The top hatch of a drone snaps shut on a sprung bolt. The hatch is soft foam, so it needs a hard catch where the bolt strikes.

Datum, in mm: the lower edge of the bolt's tip when it is out, at mid-width; y aft, z up.

- Bolt: 10 wide and 3 thick, lying aft of the datum. The top of its nose slopes over 2.5. It springs back by up to 7.
- The hatch comes straight down. It must push the bolt back by itself, and the bolt must then lie on top of the catch.
- Hatch: a notch 14.2 wide, open above, below and aft, with its front wall at y −4.6. The hatch's underside is at z −10 and its rear face at y 4.9.
- The fuselage wall stands at y 5.5.
- Lifting load 10 N; outdoors, −10 to 55 °C.
- Quantity: 200 a year.

A sliding bolt would soon dent foam, so the catch is a small block of PA12, printed from nylon powder and glued into the notch.

It is 14 wide and runs from y −4.5 to 4.9, flush with the hatch's rear face. Its top is at z −0.5, and the bolt comes to rest over it with 4.9 mm of overlap. The lower rear edge is cut away as a ramp, 5.5 long and 8.5 high. The ramp starts 0.6 ahead of the bolt's tip, so the hatch can come down past the tip before the slope begins to push it. At 33° from the vertical, the slope moves the bolt with little force.

The gap of 0.5 mm under the bolt lets it spring out. Printed nylon strays by some 0.3 mm and the foam seat adds to that, so a catch drawn with its top at z 0 could stand high and stop the bolt's blunt tip, and the hatch would stay unlatched. In return, the hatch can lift by 0.5 mm before the bolt holds it.

Glue holds the front face and both sides, about 265 mm² together. A lift of 10 N loads it with 0.04 MPa, which suits the foam.

The part in CadQuery (millimetres):

```python
"""Hatch striker. Its ramp pushes the bolt back as the hatch shuts, and the bolt then springs out over it.

Drawn about the aircraft's origin: the brief's datum lies at (0, 289.5, 173).
"""

import math
import cadquery as cq

AVIONICS_SEAT = 182
AVIONICS_HATCH = [(44, 215), (45, AVIONICS_SEAT), (166, AVIONICS_SEAT), (283, 163), (295, 163), (296, 215)]
STRIKER_HALF, STRIKER_FRONT, STRIKER_RAMP = 7, 285, (5.5, 8.5)
STRIKER_GAP = 0.5  # under the bolt, so that a catch that stands high doesn't stop its tip
LATCH_Z = 170


def across(profile, x0, x1):
    """A side view (y, z) drawn out from x0 to x1."""
    return cq.Workplane("YZ", origin=(x0, 0, 0)).polyline(profile).close().extrude(x1 - x0)


def eased(profile):
    """A hatch's side view, with a gap at its front and rear faces."""
    middle = sum(y for y, _ in profile) / len(profile)
    return [(y + math.copysign(0.6, middle - y) * (k in (0, 1, len(profile) - 2, len(profile) - 1)), z) for k, (y, z) in enumerate(profile)]


(back, bottom), top, (long, high) = eased(AVIONICS_HATCH)[4], LATCH_Z + 3 - STRIKER_GAP, STRIKER_RAMP
striker = across([(STRIKER_FRONT, bottom), (back - long, bottom), (back, bottom + high), (back, top), (STRIKER_FRONT, top)], -STRIKER_HALF, STRIKER_HALF)

result = striker
```
